- In a robot's gripper this sliding piece turns both jaws at once, so that they close evenly.
- Datum: axis of an M12 lead screw, which passes through the piece.
- A toothed sector stands on each side, axis 31 mm from the screw: module 1.5, 20°, pitch radius 16.5, 16 mm wide.
- The screw's nut is a barrel, 17.85 mm across and 17.7 long, lying crosswise. It should float, to forgive misalignment.
- Two guide legs, 18 mm wide, run along the screw, one above and one below, their inner faces 9 mm from its axis.
- Stroke 16.4 mm, within 42 mm of free length.
- Peak force 1.45 kN on each side.
- Wet and gritty. 100 a year.

Both sides must move by the same amount, so the teeth are cut into one block, 32 × 22 × 24 mm. It is milled from 420 stainless and hardened, because grit reaches it and it cannot be kept oiled.

The pitch lines lie 31 - 16.5 = 14.5 mm from the screw. Five teeth a side cover the 16.4 mm stroke, and 24 mm of length leaves room for it in the 42 mm. One tooth taking all of 1.45 kN over the sector's 16 mm bends with about 1,450 / (16 × 1.5 × 0.48) = 126 MPa.

An 18 mm cross bore holds the nut loosely, so a slightly bent screw does not jam. Beside it 3.8 mm of metal remain under the teeth, 22 mm high: 17 MPa of pull, and up to 104 of bending, as the teeth are loaded 3.8 mm outside the middle of that wall. The screw has its own 12.5 mm hole. Where the nut pushes, this hole leaves only two strips of the block's end, 3 mm thick and 2.65 mm high. The 2.9 kN of both sides bend them with about 2,900 × 12.5 / 8 / (2 × 2.65 × 3² / 6) = 570 MPa. They are the weakest spot, and rely on the hardening: hardened 420 yields at some 1,300 MPa, annealed at only about 350. Channels 18.2 mm wide, above and below, run on the guide legs and stop the block from turning with the screw.

CAD program (FreeCAD, mm):

```python
"""Rack. The origin lies in its middle; it runs along z, with a channel for a guide leg above and below; y is up."""

import FreeCAD as App
import Part
from FreeCAD import Vector
from math import pi, radians, tan

LINK_PIVOT = (31, 62)
JAW_M = 1.5
SECTOR_TEETH = 22
RACK_TEETH = 5
RACK_L = 24
RACK_H = 22
RACK_BACKLASH = 0.1
NUT_D = 18
LEAD_SCREW = 12
SECTOR_R = JAW_M * SECTOR_TEETH / 2
YOKE_W = 18


def slab(xs, ys, zs):
    return Part.makeBox(*(abs(b - a) for a, b in (xs, ys, zs)), Vector(min(xs), min(ys), min(zs)))


RACK_PITCH_X = LINK_PIVOT[0] - SECTOR_R

tip, root, slope = RACK_PITCH_X + JAW_M, RACK_PITCH_X - 1.25 * JAW_M, tan(radians(20))
half_gap = lambda x: (pi * JAW_M / 2 + RACK_BACKLASH) / 2 + (x - RACK_PITCH_X) * slope

rack = slab((-tip, tip), (-RACK_H / 2, RACK_H / 2), (-RACK_L / 2, RACK_L / 2))
for s in (-1, 1):
    for k in range(RACK_TEETH + 1):
        z = (k - RACK_TEETH / 2) * pi * JAW_M
        corners = [Vector(s * x, -RACK_H, z + t * half_gap(x)) for x, t in ((root, -1), (tip + 1, -1), (tip + 1, 1), (root, 1))]
        gap = Part.Face(Part.makePolygon(corners + corners[:1]))
        rack = rack.cut(gap.extrude(Vector(0, 2 * RACK_H, 0)))
    rack = rack.cut(slab((-YOKE_W / 2 - 0.1, YOKE_W / 2 + 0.1), (s * (NUT_D / 2 - 0.1), s * RACK_H), (-RACK_L, RACK_L)))
rack = rack.cut(Part.makeCylinder(NUT_D / 2, 2 * RACK_H, Vector(0, -RACK_H, 0), Vector(0, 1, 0)))
rack = rack.cut(Part.makeCylinder((LEAD_SCREW + 0.5) / 2, 2 * RACK_L, Vector(0, 0, -RACK_L)))

result = rack.removeSplitter()
Part.show(result)
```
